Two lifting linkages on our sweeper each turn on a shaft that runs right across the chassis. Measured from the centreline, plain bushes with a 25.2 mm bore support it from 355 to 378 mm on both sides. Outside them sit lever hubs, 50 mm long with a 25.1 mm bore, starting at 378.5 mm. All hubs are held by 8 mm spring pins through their middles.

In one linkage, the push rod works on an outer hub. In the other, it works on a third hub centred 275 mm to one side. If the far lever jams, the rod's full 243 N m passes through the shaft. It swings less than 20°, slowly, in wet grit and salt. We need 400 a year, and would like to stock as few different pieces as we can.

One shaft can serve both linkages. It is 857 mm of 25 mm bright bar, flush with the outer hubs, with 8 mm cross holes at 403.5 mm on either side and a third at 275 mm. Where there is no third hub, that hole stays empty.

At 243 N m the plain section sees 79 MPa in shear, and the section through a cross hole about 110 MPa, which C45 takes easily. Each shear plane of a pin carries 243 N m / 25 mm = 9.7 kN. Twist is the weaker side: over the 807 mm between the outer pins, a jam would wind it up by 3.7°.

Bright bar is already round and to size, so the work is a saw cut and three drilled holes, with no turning. Zinc plating protects it from salt, except inside the bushes, where grit will rub it off; pack these with grease at assembly.

The part in FreeCAD (millimetres):

```python
"""Cross shaft, drawn along z: z = 0 is the chassis's centreline, and the third hub's hole is on the +z side."""

import FreeCAD as App
import Part
from FreeCAD import Vector

PLATE_Y = 355
PIVOT_D = 25
BOSS_L = 20
BUSH_FLANGE = 3
HUB_L = 50
PIN_D = 8
END_PLAY = 0.5
HUB_Y = PLATE_Y + BOSS_L + BUSH_FLANGE + END_PLAY
INNER_ROD_Y = 275


def pin_holes(heights, d=PIN_D):
    return [Part.makeCylinder(d / 2, 80, Vector(0, -40, z), Vector(0, 1, 0)) for z in heights]


start = -HUB_Y - HUB_L
end = HUB_Y + HUB_L
pins = [-HUB_Y - HUB_L / 2, INNER_ROD_Y, HUB_Y + HUB_L / 2]

bar = Part.makeCylinder(PIVOT_D / 2, end - start, Vector(0, 0, start))
bar = bar.cut(pin_holes(pins))

result = bar
Part.show(result)
```
